The hull's electrical units listed below go onto one plate, wired on the bench and lowered in through an opening 396 mm wide. It rests on two rails, 25 mm wide, centred 172 mm to either side, with M6 threads 105 mm ahead of and behind its middle. The battery's tray begins 204 mm ahead; from 140 mm behind, motors hang 111 mm above the rails.

Units, width x length, with M4 screws at these offsets from their middles:
- two track drivers 96 x 160: ±38, ±74
- brake chopper 110 x 80: ±45, ±34
- two converters 74 x 98: 0, ±43
- contactor 44 x 76 and safety relay 72 x 76: 0, ±32
- two fuse holders 30 x 72: 0, ±30
- small fuse holder 24 x 60: 0, ±24
- circuit board 80 x 110, on clinched standoffs: ±35, ±50

Drivers, chopper and converters shed heat through their bases. Together the units weigh about 4 kg.

Heat decides the material: 5052 aluminium spreads what the drivers and converters give off, and needs no coating inside the closed hull. A flat laser-cut sheet is enough for 4 kg of units.

It measures 370 x 390 mm. That passes the 396 mm opening, covers both rails and ends 9 mm before the battery's tray. Its rear end reaches in under the motors, where the low units fit.

At 4 mm thick it gives each M4 screw nearly six turns of thread, so no nuts are needed underneath, where nobody could reach them. All these threads lie inside the rails, and no screw can stand on one.

The two drivers sit to the right and left, with fuses and contactor between them, which keeps the heavy leads short. Converters and circuit board share the front. Four 6.6 mm holes take the rail screws, and four of 4.2 mm the board's standoffs.

The part in CadQuery (millimetres):

```python
"""Equipment plate."""

import cadquery as cq

CLEAR = {3: 3.4, 4: 4.5, 5: 5.5, 6: 6.6, 8: 9, 10: 11, 12: 13, 16: 17}


def corners(a, b):
    return [(a, b), (-a, b), (-a, -b), (a, -b)]


BOARD_HOLES = corners(35, 50)
RAIL_X = 172
SHELF = (370, 390, 4)
SHELF_SCREWS = corners(RAIL_X, 105)
CONTROL_AT = (0, 130)
MODULES = {"Track driver": (96, 160, 50, corners(38, 74), [(108, -15), (-108, -15)]),
           "Contactor": (44, 76, 60, [(0, 32), (0, -32)], [(0, -68)]),
           "Safety relay": (72, 76, 44, [(0, 32), (0, -32)], [(0, -152)]),
           "Brake chopper": (110, 80, 44, corners(45, 34), [(108, -148)]),
           "Fuse holder": (30, 72, 30, [(0, 30), (0, -30)], [(22, 20)]),
           "Branch fuse holder": (30, 72, 30, [(0, 30), (0, -30)], [(-22, 20)]),
           "Auxiliary fuse holder": (24, 60, 26, [(0, 24), (0, -24)], [(-70, -140)]),
           "Converter 24 V": (74, 98, 32, [(0, 43), (0, -43)], [(112, 130)]),
           "Converter 12 V": (74, 98, 32, [(0, 43), (0, -43)], [(-112, 130)]),
           "Radio": (44, 84, 26, [(0, 36), (0, -36)], [])}

MODULE_SCREWS = [(x + u, y + v) for *_, holes, spots in MODULES.values() for x, y in spots for u, v in holes]
CONTROL_POSTS = [(CONTROL_AT[0] + x, CONTROL_AT[1] + y) for x, y in BOARD_HOLES]

plate = cq.Workplane("XY").box(*SHELF, centered=(True, True, False)).edges("|Z").fillet(8)
for spots, d in ((SHELF_SCREWS, CLEAR[6]), (MODULE_SCREWS, 4), (CONTROL_POSTS, 4.2)):
    plate = plate.cut(cq.Workplane("XY").pushPoints(spots).circle(d / 2).extrude(SHELF[2]))

result = plate
```
